Six vertical lead screws stand in a row at 65 mm pitch, and this part holds their upper bearings, 19 mm outside and 6 mm wide, which only steady the screws sideways. It sits on the top edge of an upright plate 371 mm wide and 8 mm thick; the screws' axes lie 30 mm before that plate's front face, and its edge has, in mid-thickness, M4 threads at 52 and 143 mm and 3 mm pin holes at 174 mm each side of the middle. Below each bearing hangs an encoder with M3 threads 15 mm to each side of the axis. A carriage that overruns pushes up with 360 N, 15.5 mm before the upright's face. The unit leaves its closed housing through an opening 376 mm wide with 9 mm over the upright's edge, there is room from 55 mm before its front face to 15 mm behind it, and 80 are made a year.

The bearings must line up with the screws' lower ends, so bearing seats and pin holes belong in one set-up. That means milling, from 6061, anodised with the seats masked.

The plate is 371 × 53 × 6 mm. Its thickness equals the bearing's width, so each seat is a plain through bore. At 19.03 mm it leaves room for retaining compound, since the bearing carries no thrust. The front edge stands 3.5 mm beyond the seats.

All screws are countersunk, because only 3 mm is free above the plate. Two 3 mm pins, pressed into 2.97 mm holes, place the plate on the upright.

An overrun lifts the plate's front, and it pries on the upright's rear edge. At the line of the screws, 360 N × 19.5 mm on a strip 40 mm wide, less a 9 mm countersink, gives 38 MPa. If one M4 screw held it alone, it would see 360 N × 23.5 / 4 = 2.1 kN, or 240 MPa.

The part in FreeCAD (millimetres):

```python
"""Top plate. Its underside, on the upright's edge, is z = 0; its front edge is y = 0, 43 mm before the upright's front face, and +Y points to the rear."""

import FreeCAD as App
import Part
from FreeCAD import Vector

PITCH, CHANNELS = 65, 6
LANES = [(k - (CHANNELS - 1) / 2) * PITCH for k in range(CHANNELS)]
CHASSIS_W = 371
PLATE_Y = 43
PLATE_T = 8
TOP_T = 6
PLATE_MID = PLATE_Y + PLATE_T / 2
PLATE_BACK = PLATE_Y + PLATE_T
DOWEL_X = (-174, 174)
PLATE_SCREW_X = (-143, -52, 52, 143)
PIN_SEAT = 2.97
SCREW_Y = 13
FLOAT_D = 19
FLOAT_SEAT = FLOAT_D + 0.03  # room for retaining compound
EAR_X = 15
EAR_SCREWS = [x + side * EAR_X for x in LANES for side in (-1, 1)]  # of the encoders
CLEAR = {3: 3.4, 4: 4.5, 5: 5.5, 6: 6.6}


def holes(shape, points, d, depth, lead=0.0):
    """Holes from above, with a lead-in or countersink of that width."""
    for x, y, z in points:
        shape = shape.cut(Part.makeCylinder(d / 2, depth, Vector(x, y, z - depth)))
        if lead:
            shape = shape.cut(Part.makeCone(d / 2, d / 2 + lead, lead, Vector(x, y, z - lead)))
    return shape


def countersunk(shape, points, m, depth):
    return holes(shape, points, CLEAR[m], depth, lead=(2.24 * m - CLEAR[m]) / 2)


plate = Part.makeBox(CHASSIS_W, PLATE_BACK + 2, TOP_T, Vector(-CHASSIS_W / 2, 0, 0))
plate = holes(plate, [(x, SCREW_Y, TOP_T) for x in LANES], FLOAT_SEAT, TOP_T, lead=0.4)
plate = countersunk(plate, [(x, PLATE_MID, TOP_T) for x in PLATE_SCREW_X], 4, TOP_T)
plate = countersunk(plate, [(x, SCREW_Y, TOP_T) for x in EAR_SCREWS], 3, TOP_T)
plate = holes(plate, [(x, PLATE_MID, TOP_T) for x in DOWEL_X], PIN_SEAT, TOP_T)

result = plate
Part.show(result)
```
